We need the plate that closes the rear of a small tracked carrier's frame and holds what hangs there. Heights are from the ground, sideways from the centre line.

- Two 8 mm frame sides end on its front, outer faces at ±170, from 250 up to 345. Two 10 mm shelves, top at 355, meet it from ±105 to ±353.
- A riding platform bolts on with M10 at ±318, heights 282 and 326. One person, 1000 N, may stand 250 mm behind the plate, and all on one side.
- A grille: M8 at ±150, height 339.
- A scanner: M6 at ±62, height 264, its cable at 0/272.
- A sounder: M4 at 88 and 152 to the right, height 272, its cable midway.

Nuts cannot be reached from inside. Mud and washing; 20 a year.

Since nobody can hold a nut behind it, every fixing becomes a thread in the plate itself. That sets the thickness: 10 mm gives the M10 platform bolts one diameter of thread. I use S355, laser-cut with its larger holes, then drilled for M4, tapped and welded in. The grille's M8 threads come within 345 - 339 - 4 = 2 mm of the shelves' undersides, where a fillet would run into them. So I leave out the weld under each shelf from 138 to 162 mm off the centre line, which keeps it 8 mm clear of the thread on both sides. Under each shelf, 33 mm of weld remain inside the frame side and 175 mm outside it.

The outline follows the neighbours: 690 mm wide, which stops 8 mm inside the shelves' outer edges, and from 250 to 355 high, flush with their tops.

The rider's worst moment is 1000 × 0.25 = 250 N·m on one side. Even if the shelf took none of it, the 105 × 10 section would twist at 3 × 250,000 / (105 × 10²) = 71 MPa, which is comfortable.

Two 20 mm holes let the scanner's and the sounder's cables straight through behind their units. The lower corners are rounded to 12 mm and the cut edges broken by 0.3 mm, because people step up here. Threads are masked when it is painted.

The part in FreeCAD (millimetres):

```python
"""Rear plate, drawn lying flat: x to the right from the centre line, y up from the ground, z rearward from its front face."""

import math
import FreeCAD as App
import Part
from FreeCAD import Vector

CLEAR = {3: 3.4, 4: 4.5, 6: 6.6, 8: 9, 10: 11, 12: 13.5, 16: 17.5}  # ISO 273 clearance holes
EDGE_BREAK = 0.3  # on the cut edges that a hand meets, brushed by hand


def polar(radius, angle, about=(0, 0)):
    return about[0] + radius * math.cos(math.radians(angle)), about[1] + radius * math.sin(math.radians(angle))


SCANNER_Z, SCANNER_SCREWS, SCANNER_LEAD, LEAD_HOLE = (172, 264), 124, (170, 272), 20  # of each pair, the second is for this plate; the first is for another scanner, at the front
SOUNDER, SOUNDER_SIZE = (120, 272), (50, 36, 40)
FRAME_LOW = 120
FRAME_REAR = 790
REAR_T = 10
BELLY = [(-400, FRAME_LOW), (640, FRAME_LOW), (FRAME_REAR, 250)]
SHELF_Z = 355
SHELF_Y = (105, 345)
PLATFORM_BOLTS = [(318, 282), (318, 326)]
GRILLE_BOLTS = [(-150, 339), (150, 339)]  # the weld under the shelves is left out for 12 to each side of these


def outline(*corners):
    """A polygon; a third number rounds that corner."""
    points = [Vector(corner[0], corner[1], 0) for corner in corners]
    bends = []
    for i, (x, y, *radius) in enumerate(corners):
        point = points[i]
        if radius and radius[0]:
            r = radius[0]
            before = (points[i - 1] - point).normalize()
            after = (points[(i + 1) % len(points)] - point).normalize()
            half = before.getAngle(after) / 2
            start = point + before * (r / math.tan(half))
            middle = point + (before + after).normalize() * (r / math.sin(half) - r)
            end = point + after * (r / math.tan(half))
            bends.append((start, middle, end))
        else:
            bends.append((point,))
    edges = []
    for bend, following in zip(bends, bends[1:] + bends[:1]):
        if len(bend) == 3:
            edges.append(Part.Arc(*bend).toShape())
        edges.append(Part.LineSegment(bend[-1], following[0]).toShape())
    return Part.Wire(edges)


def circles(d, *centres):
    return [Part.Wire(Part.makeCircle(d / 2, Vector(x, y, 0))) for x, y in centres]


def pattern(pcd, count, start=0, about=(0, 0)):
    return [polar(pcd / 2, start + 360 * k / count, about) for k in range(count)]


def plate(shape, thickness, *holes):
    """A flat plate, less its holes."""
    wires = [shape] + [wire for hole in holes for wire in hole]
    return Part.makeFace(wires, "Part::FaceMakerBullseye").extrude(Vector(0, 0, thickness))


def brushed(piece, t, size):
    """A piece of sheet t thick, too large to tumble, with its cut edges broken by size; bolt holes and corner reliefs stay as cut."""
    through = lambda edge: abs(edge.CenterOfMass.z - t / 2) < 1e-3
    bolt_hole = lambda edge: isinstance(edge.Curve, Part.Circle) and edge.Curve.Radius < CLEAR[12] / 2 + 0.1
    return piece.makeChamfer(size, [edge for edge in piece.Edges if not through(edge) and not bolt_hole(edge)])


def ear_screws(middle, size):
    return pattern(size[0] + 14, 2, 0, middle)


edge_break = EDGE_BREAK

edge, low = SHELF_Y[1], BELLY[2][1]
shape = outline((-edge, low, 12), (edge, low, 12), (edge, SHELF_Z), (-edge, SHELF_Z))

result = brushed(plate(shape, REAR_T, circles(10, *[(way * y, z) for way in (-1, 1) for y, z in PLATFORM_BOLTS]), circles(8, *GRILLE_BOLTS),
                       circles(6, *pattern(SCANNER_SCREWS, 2, 0, (0, SCANNER_Z[1]))), circles(4, *ear_screws(SOUNDER, SOUNDER_SIZE)),
                       circles(LEAD_HOLE, (0, SCANNER_LEAD[1]), SOUNDER)), REAR_T, edge_break)
Part.show(result)
```
